A carboy's tap is held on its tank by a hand nut that must stay on the tap when the two are apart. Measure from the joint face, positive toward the tank. On the tap's side there is a tube 18.4 mm across, ending at the face in six springy fingers; their barbs are 20.1 mm across, with a square shoulder at -3.5 mm and a taper toward the face. On the tank's side a 28.6 mm thread, 12 an inch, runs from 0 to 9 mm and ends at a flange. The nearest walls are 29 mm from the axis. The nut is tightened with about 1 N m, gets splashed with water, ethanol and dilute bleach, and is undone for each wash. The order is for 20,000 a year.

The nut has to pass the barbs once and then pull on them. Its hole is 18.7 mm, which turns freely on the tube and overlaps each barb by 0.7 mm. A lead-in on the outer face helps it over the taper.

At 1 N m the pull is roughly 1,000 / (0.2 x 28.6), or 175 N. On about 33 mm² of barb that is 5 MPa, which PP bears. The lip around the hole is 2.5 mm thick.

At 14 mm long the nut reaches 8 mm over the tank's thread, nearly four turns, and stops 1 mm short of the flange.

The rim is 39 mm across and leaves about 9 mm for fingers at the nearest wall. Eighteen ribs behind it, flush with the rim, give grip. The nut is injection-moulded on an unscrewing core and parts behind the rim.

The part in CadQuery (millimetres):

```python
"""Lock nut. Origin at the middle of its outer face, which lies at -6 from the joint face when tight; Y runs toward the tank. Its lip bears on the barbs of the tube's fingers."""

import cadquery as cq

INLET_R = 9.2
NUT_R, NUT_FACE_R, NUT_RIM, NUT_LIP = 19.5, 17.2, 4, 2.5
NUT_L, NUT_SKIRT_R, NUT_RIBS, NUT_RIB_L = 14, 16.8, 18, 7
BOSS_D = 28.6


def rounded(corners, radii):
    outline = cq.Sketch().polygon([*corners, corners[0]])
    for corner, radius in zip(corners, radii):
        if radius:
            nearest = cq.selectors.NearestToPointSelector((*corner, 0))
            outline = outline.reset().vertices(nearest).fillet(radius)
    return outline.reset()


def turned(corners):
    """A solid of revolution about Y, from corners (radius, height) or (radius, height, fillet)."""
    outline = rounded([c[:2] for c in corners], [sum(c[2:]) for c in corners])
    return cq.Workplane("XY").placeSketch(outline).revolve(360, (0, 0, 0), (0, 1, 0))


hole, bore = INLET_R + 0.15, BOSS_D / 2
nut = turned([(hole + 0.5, 0), (NUT_FACE_R, 0, 0.8), (NUT_FACE_R + 0.1, 1.6), (NUT_R - 0.05, 1.6, 0.8), (NUT_R, NUT_RIM), (NUT_SKIRT_R + 0.2, NUT_RIM, 0.7),
              (NUT_SKIRT_R, NUT_L), (bore, NUT_L), (bore, NUT_LIP, 0.7), (hole, NUT_LIP), (hole, 1)])

# Grip ribs behind the rim and flush with it
rib = (
    cq.Workplane("ZX", origin=(NUT_R - 0.05 - 4 / 2, NUT_RIM, 0))
    .placeSketch(cq.Sketch().rect(2, 4).vertices().fillet(0.7).reset())
    .extrude(NUT_RIB_L, taper=0.7)
)
for i in range(NUT_RIBS):
    nut = nut.union(rib.rotate((0, 0, 0), (0, 1, 0), i * 360 / NUT_RIBS))

result = nut
```
